- Guards the open upper end of an upright thruster duct on an underwater drone and covers the turning hub. It must come off for service.
- Datum: the duct's end face, z up, mm.
- Duct: 77.2 across outside. Its mouth is 69.2 for 2.5 depth, then 70.3 down to z -6.
- A slot in the end face, reaching out to 75 across, must be covered.
- Motor carrier below: bore 66.4, top at z -6.4, with notches 4 wide and 2.1 deep at each quarter turn.
- Propeller: blades stay under z -5; the hub, 30.5 across, ends at z 0; screw heads within a 21 circle rise to z 2.1.
- Loads: knocks and weed. The 21 N of thrust does not pass through it.
- 8,000 a year.

No thrust reaches this part, so it can snap in. I mould ring, three struts and dome as one piece of PC-ABS.

The flange matches the duct at 77.2 mm, which also hides the slot. Below it a sleeve about 1.3 mm thick enters the mouth. Three barbs, midway between the struts, reach 0.4 mm under the lip. Their backs slope at about 30 degrees, so a firm pull frees the ring; I estimate 50 N for all three. A key 3.7 mm wide drops into a carrier notch and sets the struts' direction.

The struts are 4.2 mm wide and 5.5 mm deep, and flare where they join the ring. They stay more than 3 mm above the blades. The dome is 30 mm across with a 2 mm wall. Its foot stands 1 mm above the hub, and its hollow clears the screw heads. A closed dome would trap about 5 ml of air: four rings would add some 20 g of lift, which fades with depth, to a drone trimmed to float by 35 g. So a 6 mm hole through the crown lets the air out. Under a 4 mm hole, surface tension could still hold 1 ml in each dome; under this one it holds 0.3 ml at most, or about 1 g of lift over four rings.

The model, in CadQuery:

```python
"""Top ring."""

import math
import cadquery as cq

DRAFT = math.tan(math.radians(0.6))
DUCT_Z, DUCT_END_R = (65, 109), (36.8, 38.6)  # lower and upper end
MOTOR_Z = 82  # the upright motors' mounting faces
BORE_R = 33
LINER_Z = (-14, 20.6)
END_ROOM = 0.4
LINER_STEP = MOTOR_Z + LINER_Z[1] + END_ROOM
RING_TOP_R, RING_H, DOME_R = 36.8, 5.5, 15
LIP_R, BARB, BARB_R = 34.6, 0.4, 22  # the upright ducts' lip, and the reach and curve of the barbs under it
BARB_Z = (-1.85, -3.4, -5.7)
STRUT_Z = (-1.5, 1)  # a ring's struts, at the ring and at the dome
STRUT_FLARE = [(3, 0.05), (1.4, 0.3), (0.3, 0.9), (-1.2, 1.6)]  # distance from the ring, how far a strut swells into it
KEY_W, KEY_H = 4, 1.8  # keys that clock mount and ring
DOME_VENT_D = 6  # hole in the dome's crown that lets the air out; surface tension would hold more air under a smaller one


def strut_section(r, thick, down, up):
    """It is thickest at height 0, and round on top; a shallow underside has chamfered edges."""
    high = thick / 2 - 0.04 * up
    return (
        cq.Workplane("YZ", origin=(r, 0, 0))
        .moveTo(thick / 2, 0)
        .lineTo(high, up - high * 0.8)
        .radiusArc((-high, up - high * 0.8), -high * 1.03)
        .lineTo(-thick / 2, 0)
        .lineTo(down - thick / 2, -down)
        .lineTo(thick / 2 - down, -down)
        .close()
    )


count = 3
width = 4.2
skirt = DUCT_Z[1] - LINER_STEP
neck = LIP_R - 0.1
sleeve = LIP_R - 0.14

(waist, hub_z), (back, crest, foot) = STRUT_Z, BARB_Z
tip, root = BARB_R + 0.1 + BARB, BARB_R - 0.3
barb = (
    cq.Workplane("XZ")
    .polyline([(root, back), (tip, crest + 0.15), (tip, crest - 0.15), (root, foot)])
    .close()
    .revolve(48, (0, 0, 0), (0, 1, 0))
    .rotate((0, 0, 0), (0, 0, 1), -24)
    .translate((neck - BARB_R, 0, 0))
)
ring = (
    cq.Workplane("XZ")
    .moveTo(BORE_R + 0.2 + DRAFT * skirt, -skirt)
    .lineTo(sleeve - 0.3, -skirt)
    .lineTo(sleeve, -skirt + 0.3)
    .lineTo(neck, crest)
    .lineTo(neck, 0)
    .lineTo(DUCT_END_R[1], 0)
    .lineTo(DUCT_END_R[1] - 0.08, 1)
    .radiusArc((RING_TOP_R + 0.6, RING_H - 0.9), -18)
    .radiusArc((RING_TOP_R - 2, RING_H - 0.9), -1.4)
    .lineTo(BORE_R + 0.2, waist)
    .close()
    .revolve(360, (0, 0, 0), (0, 1, 0))
    .rotate((0, 0, 0), (0, 0, 1), 20)
)
for i in range(count):
    ring = ring.union(barb.rotate((0, 0, 0), (0, 0, 1), (180 + 360 * i) / count))

crown = hub_z + 1.5
dome = (
    cq.Workplane("XZ")
    .moveTo(DOME_R - 1.97, hub_z)
    .lineTo(DOME_R, hub_z)
    .lineTo(DOME_R - 0.03, crown)
    .radiusArc((0, crown + DOME_R - 0.5), -DOME_R)
    .lineTo(0, crown + DOME_R - 2.5)
    .radiusArc((DOME_R - 2, crown), DOME_R - 2)
    .close()
    .revolve(360, (0, 0, 0), (0, 1, 0))
    .rotate((0, 0, 0), (0, 0, 1), 20)
)
ring = ring.union(dome)

span = BORE_R - DOME_R
slope = math.degrees(math.atan((hub_z - waist) / span))
flare = cq.Solid.makeLoft(
    [strut_section(span - gap, width + 2 * swell, 0.5 + swell / 8, 5 + swell / 3).val() for gap, swell in STRUT_FLARE]
)
strut = (
    strut_section(-1.4, width, 0.5, 5)
    .extrude(span + 1.4)
    .union(cq.Workplane(obj=flare))
    .rotate((0, 0, 0), (0, 1, 0), slope)
    .translate((DOME_R, 0, hub_z))
)
for i in range(count):
    ring = ring.union(strut.rotate((0, 0, 0), (0, 0, 1), 360 * i / count))

# the key widens toward the ring
key_z = -skirt - END_ROOM - KEY_H + 0.4
key_h = -skirt + 0.5 - key_z
more = 2 * DRAFT * key_h
key = (
    cq.Workplane("XY", origin=(BORE_R + 0.85, 0, key_z))
    .rect(1, KEY_W - 0.3)
    .workplane(offset=key_h)
    .rect(1 + 2 * more, KEY_W - 0.3 + 2 * more)
    .loft(ruled=True)
)
vent = cq.Workplane("XY", origin=(0, 0, crown + DOME_R)).circle(DOME_VENT_D / 2).extrude(-4)

result = ring.union(key).cut(vent)
```
